- A service robot's hood turns on two hinges at the edge of its fixed body top. This part takes their load to the side walls and keeps spilt drinks and cleaning water off the electrics below.
- Datum: the floor midway between the wheels; x sideways, y rearward, z up.
- Side walls: inner faces at x ±203.5. Their top flanges reach in to x ±117, so the hinges' screws pass through them. They have undersides at z 739 and M4 studs pointing down at (±188, −63).
- Hinges: M4 screws from above at x ±128 and ±152, y −63.
- Seam between hood and top: 1 wide, at y −77.
- The hood's rear lip hangs to z 722 at y −79. It swings forward about an axis at y −77, z 746.5.
- Electrics: on a level shelf at z 300 that runs from wall to wall. It has air slots over the battery and no drain.
- Load: 100 N on both hinges together.
- 20 a year.

One folded strip can do both jobs, because the seam to be drained runs right beside the hinges. It is 1.5 mm 5052, 396 long, laser-cut and folded three times.

The top leg lies under the wall flanges. It holds four pressed-in M4 nuts for the hinge screws and two clearance holes for the studs. A web drops 28 from it. Each hinge puts 50 N about 48 inboard of a stud, or 2,400 N mm. The web alone has 1.5 x 28² / 6 = 196 mm³, so it sees about 12 MPa.

At its foot the strip turns forward into a trough, 20 wide and 10 deep, under the seam. The trough's front edge lies about 31 from the hinge axis and the hood's lip sweeps at about 25, so the hood opens freely. The ends stop 5.5 short of the walls. Left open, they would drop the water about 410 onto the electrics' own shelf, so a plate is welded tight into each. It is 8 high and lies 3 under the hood's lip; the trough's full 10 would leave only 1.

A spout of 8 bore, welded into the trough's floor 33 from each end, takes a soft silicone hose of 10 bore, 14 outside and about 110 long. The side walls' designer is asked for a 20 hole with a grommet in each wall, at y −60, z 640. That is low enough for the hose to fall all the way and bend gently. It stands 12 out of the wall, so that it drips clear.

The seam also runs on over both 5.5 gaps, where water would fall past the trough. The hood's designer is asked to close it there with a closed-cell foam block, 7 wide, 15 long and 15 high, stuck inside each rear corner of the hood. It stands 3 out behind the hood's edge, so that it bridges the seam and presses on the edge of the fixed top.

Until the walls have their holes and the hood its blocks, water still reaches the electrics.

The model, in build123d:

```python
"""Hinge beam. Carries the hinges' load to the side walls. Its trough lies under the hood's seam, and drains through a spout near each end."""

import math
from build123d import *

UP = (0, 0, 1)
DOWN = (0, 0, -1)
LEFT = (1, 0, 0)
SIDES = (1, -1)
CUT = Mode.SUBTRACT
CLEAR = {3: 3.4, 4: 4.5, 5: 5.5, 6: 6.6, 8: 9}  # clearance holes, ISO 273 medium
CLINCH_HOLE = {3: 4.2, 4: 5.4}
SHEET, BEND_R = 1.5, 2  # thickness and inside bend radius
TOP_Z = 742
HOOD_SEAM = -77
HINGE_X = 140
HOOD_HINGE = (44, 24, 4, 4.5, 14, 24, 4)
BEAM_HALF, BEAM_REAR, BEAM_STUD, GUTTER = 198, -50, (188, -63), (20, 28, 10)  # the trough: width inside, drop from the top leg to its floor, and front lip
END_H = 8  # of the plates welded into the trough's ends; the hood's lip hangs 3 above them
SPOUT_X, SPOUT_D, SPOUT_BORE, SPOUT_L = 165, 10, 8, 12  # tubes welded into the trough's floor; each takes a hose of 10 bore


def at(point, way=UP, across=None):
    """A place whose z points along way."""
    return Plane(point, x_dir=across, z_dir=way).location


def rods(points, way, d, length, mode=Mode.ADD):
    with Locations(*[at(p, way) for p in points]):
        Cylinder(d / 2, length, align=(Align.CENTER, Align.CENTER, Align.MIN), mode=mode)


def holes(points, way, d, depth):
    rods(points, way, d, depth, CUT)


def bent_line(points, radii, shift=0):
    """Lines and arcs through corners that have these radii, moved by shift to the left."""
    points = [Vector(p) for p in points]
    ways = [(b - a).normalized() for a, b in zip(points, points[1:])]
    left = [Vector(-w.Y, w.X) for w in ways]
    edges, last = [], points[0] + left[0] * shift
    for k, (corner, radius) in enumerate(zip(points[1:], radii)):
        turn = math.atan2(ways[k].cross(ways[k + 1]).Z, ways[k].dot(ways[k + 1]))
        hand, reach = math.copysign(1, turn), radius * math.tan(abs(turn) / 2)
        start, end = corner - ways[k] * reach, corner + ways[k + 1] * reach
        centre = start + left[k] * hand * radius
        crown = centre + (corner - centre).normalized() * (radius - hand * shift)
        edges += [Edge.make_line(last, start + left[k] * shift), Edge.make_three_point_arc(start + left[k] * shift, crown, end + left[k + 1] * shift)]
        last = end + left[k + 1] * shift
    return edges + [Edge.make_line(last, points[-1] + left[-1] * shift)]


def strip(plane, points, t=SHEET, radii=None, shift=0):
    """The section of a bent sheet: one face runs through the corners, and the metal lies to its left."""
    turns = [(Vector(b) - Vector(a)).cross(Vector(c) - Vector(b)).Z for a, b, c in zip(points, points[1:], points[2:])]
    radii = radii or [max(t, BEND_R) + t * (turn > 0) for turn in turns]
    one, other = bent_line(points, radii, shift), bent_line(points, radii, shift + t)
    ends = [Edge.make_line(one[0] @ 0, other[0] @ 0), Edge.make_line(one[-1] @ 1, other[-1] @ 1)]
    return plane * Face(Wire(one + other + ends))


def across_x(x):
    return Plane.YZ.offset(x)


def level(points, z):
    return [(x, y, z) for x, y in points]


def hinge_holes(hinge, leaf):
    return [(s * hinge[5] / 2, leaf * hinge[4], -hinge[3]) for s in SIDES]


HOOD_AXES = [at((s * HINGE_X, HOOD_SEAM, TOP_Z + HOOD_HINGE[3]), UP, LEFT) for s in SIDES]
HOOD_SCREWS = {leaf: [tuple((axis * Pos(p)).position)[:2] for axis in HOOD_AXES for p in hinge_holes(HOOD_HINGE, leaf)] for leaf in SIDES}
BEAM_Z, BEAM_STUDS = TOP_Z - 2 * SHEET, [(s * BEAM_STUD[0], BEAM_STUD[1]) for s in SIDES]

web, (wide, deep, lip) = HOOD_SEAM + SHEET, GUTTER
floor = BEAM_Z - deep
end = bent_line([(web, floor + END_H), (web, floor), (web - wide, floor), (web - wide, floor + END_H)], [BEND_R, BEND_R], SHEET / 2)  # reaches half into the trough's metal, as the weld does
spouts = [(s * SPOUT_X, web - wide / 2, floor) for s in SIDES]
with BuildPart() as part:
    extrude(strip(across_x(0), [(BEAM_REAR, BEAM_Z), (web, BEAM_Z), (web, BEAM_Z - deep), (web - wide, BEAM_Z - deep), (web - wide, BEAM_Z - deep + lip)]), BEAM_HALF, both=True)
    holes(level(HOOD_SCREWS[1], BEAM_Z), DOWN, CLINCH_HOLE[4], SHEET)
    holes(level(BEAM_STUDS, BEAM_Z), DOWN, CLEAR[4], SHEET)
    for x in (-BEAM_HALF, BEAM_HALF - SHEET):
        extrude(across_x(x) * Face(Wire(end + [Edge.make_line(end[-1] @ 1, end[0] @ 0)])), SHEET, dir=LEFT)
    rods(spouts, DOWN, SPOUT_D, SHEET + SPOUT_L)
    holes(spouts, DOWN, SPOUT_BORE, SHEET + SPOUT_L)

result = part.part
```
